An engine's fan hub turns on two 6208 ball bearings (40 x 80 x 18 mm) on a fixed 40 mm spindle. The first bearing stands against the spindle's shoulder, and the second starts 110 mm from that shoulder. Something has to hold their inner rings apart while an end bolt clamps the whole stack with up to 80 kN. The inner rings' side faces reach out to 52.8 mm diameter, and the hub's bore between the bearings, which rotates, is 72 mm. The shoulders at the ends of this bore, 92 mm apart, seat the outer rings. Eighty a year.

The distance between the bearings' facing sides is 110 - 18 = 92 mm, and the sleeve is drawn at that length. Only its two end faces and the distance between them matter, so it is faced and parted off from mild steel tube. The hub's shoulders hold the outer rings apart, and if the sleeve were shorter than the distance between them, the bolt would press the two bearings against each other. At 80 kN the sleeve shortens by 0.05 mm, so as drawn it is too short: it must be faced 0.06 to 0.10 mm longer than the distance measured between the hub's shoulders.

The bore is 41 mm, which slides over the 40 mm spindle without a fit to hold. The outside is 50 mm. It stays within the inner rings' faces, so it can't rub on the turning parts of the bearings, and it leaves 11 mm all round to the hub.

The section is 643 mm². At 80 kN it carries 124 MPa, about half the yield of S235, so plain steel is enough and nothing needs hardening. The sleeve stands still with the spindle and needs no balancing.

The part in FreeCAD (millimetres):

```python
"""Fan spacer. Its axis is y, and the spindle's shoulder lies at y = 1490."""

import FreeCAD as App
import Part
from FreeCAD import Vector

Y = Vector(0, 1, 0)

FAN_BEARING_Y = (1490, 1600)
outer = 50
inner = 41
span = (FAN_BEARING_Y[0] + 18, FAN_BEARING_Y[1])

base = Vector(0, span[0], 0)
length = span[1] - span[0]
ring = Part.makeCylinder(outer / 2, length, base, Y).cut(Part.makeCylinder(inner / 2, length, base, Y))

result = ring
Part.show(result)
```
